The plastic shell of a ball wheel is only lightly pressed onto two small bearings and could creep off. This part has to lock it to them.

What surrounds it:
- the shell's bore, 15.94 mm
- two bearings in that bore, 16 mm outside, with 7 mm between their faces; the outer rings turn with the shell and reach inward to about 13 mm across
- a spacer, 10.5 mm across, between the inner rings; it stands still relative to them and must not be touched
- an M3 set screw through the shell's wall, midway between the bearings

Pulled outward, the shell must pass its force to the outer bearing, which a clip holds on its axle. Assume 110 N. The bearings must not be clamped together, and the screw must find its place without being lined up in rotation. 40 pieces a year.

A plain ring with a groove round its middle answers this. The set screw's tip drops into the groove at any angle. When the shell is pulled outward, the screw pushes the ring against the outer bearing's outer ring, and the axle's clip holds it there.

It is turned from 303 stainless bar, grooved and parted off. The round screw meets the groove's flank along a line less than 1 mm long; steel is chosen for that small contact.

The outside is 15.9 mm, a sliding fit in the 15.94 mm bore. The length of 6.8 mm leaves 0.2 mm between the bearings, so nothing is clamped. The 11 mm bore clears the spacer by 0.25 mm all round. The groove is 3.4 mm wide for the 3 mm screw and goes down to 14.2 mm, which leaves a 1.6 mm wall under the tip.

The part in CadQuery (millimetres):

```python
"""Keeper ring."""

import cadquery as cq

KEEPER_D, KEEPER_BORE, KEEPER_L, KEEPER_GROOVE_D, KEEPER_GROOVE_W = 15.9, 11, 6.8, 14.2, 3.4

result = (
    cq.Workplane("XY")
    .circle(KEEPER_D / 2)
    .circle(KEEPER_BORE / 2)
    .extrude(KEEPER_L / 2, both=True)
    .cut(
        cq.Workplane("XY")
        .circle(KEEPER_D / 2 + 1)
        .circle(KEEPER_GROOVE_D / 2)
        .extrude(KEEPER_GROOVE_W / 2, both=True)
    )
)
```
